Please design the plate that spreads the load of a forging manipulator's track onto its concrete foundation. All positions are from the track's centre line. The floor channel runs from 1,350 to 2,050 mm and is 23.6 m long on each side. An A120 rail, with a foot 220 mm wide and a height of 105 mm, is centred at 1,550 mm. Welded clips, each 120 mm long, hold both edges of its foot every 653 mm, starting half a pitch from the plate's end. A rack and its seat stand between 1,820 and 1,950 mm. The rack's screw heads, 30 mm across, stand out to 1,970 mm, with their middles 30 mm above the plate. Between 2,300 and 2,700 mm from a plate's middle they come at 2,367, 2,424, 2,481 and 2,634 mm. At each end of the travel an end stop is welded on between 1,700 and 1,800 mm. The rail head must end at floor level, 135 mm above the channel's bottom, which is the top of the grout. One wheel presses with up to 420 kN, and the grout may carry 10 MPa. Scale and water collect here. We need 48 a year, four in line on each side.

The rail takes 105 of the 135 mm, which leaves 30 mm for the plate. Spread at 45° through rail and plate, the wheel's 420 kN reaches the grout over about 270 x 280 mm, or 5.6 MPa, so 30 mm is enough.

I flame-cut it from S355, which welds readily to clips, rack seats and end stops. At 660 mm wide it carries rail and rack on one piece, so their spacing doesn't depend on the concrete, and it leaves 20 mm to each wall of the channel. Four lengths of 5,880 mm make 23.5 m.

Twelve 33 mm holes take M30 foundation bolts, in two rows 290 mm either side of the plate's middle. Along the plate they lie at 490, 1,470 and 2,450 mm from the middle, except that the outer row's end holes lie at 2,560 mm. There each hole's edge stays at least 86 mm from the nearest clip, so the clips leave room for a spanner. The rack's screws decide where the outer row ends. At 2,450 mm its nuts would reach in to 1,967 mm, and two rack screws on each side of the track would lie only 26 and 31 mm along from them, where nut and screw head need 42 mm. These screws couldn't be driven home. At 2,560 mm, 74 mm is left to the nearest screw. The inner row keeps to 2,450 mm, because a clip stands at 2,560 mm there. The foundation's designer is asked to set the bolts to the same places. The plate is painted.

CAD program (FreeCAD, mm):

```python
"""Sole plate. x = 0 is its middle, 1,700 mm from the track's centre line, with +x away from the track's centre; z = 0 is its underside."""

import FreeCAD as App
import Part
from FreeCAD import Vector

CLEAR = {6: 6.6, 10: 11, 12: 13.5, 16: 17.5, 20: 22, 30: 33, 36: 39, 42: 45}
SOLE_L = 5880
SOLE_W = 660
SOLE_T = 30


def holes(shape, d, *points):
    """Through holes, square to the plate."""
    return shape.cut([Part.makeCylinder(d / 2, SOLE_T + 2, Vector(x, y, -1)) for x, y in points])


plate = Part.makeBox(SOLE_W, SOLE_L, SOLE_T, Vector(-SOLE_W / 2, -SOLE_L / 2, 0))
# For the foundation's bolts; the outer row's end nuts clear the rack's screws, the inner row's clear the rail clips
plate = holes(plate, CLEAR[30], *[(x, s * y) for x, end in ((-290, 2450), (290, 2560)) for y in (490, 1470, end) for s in (-1, 1)])

result = plate
Part.show(result)
```
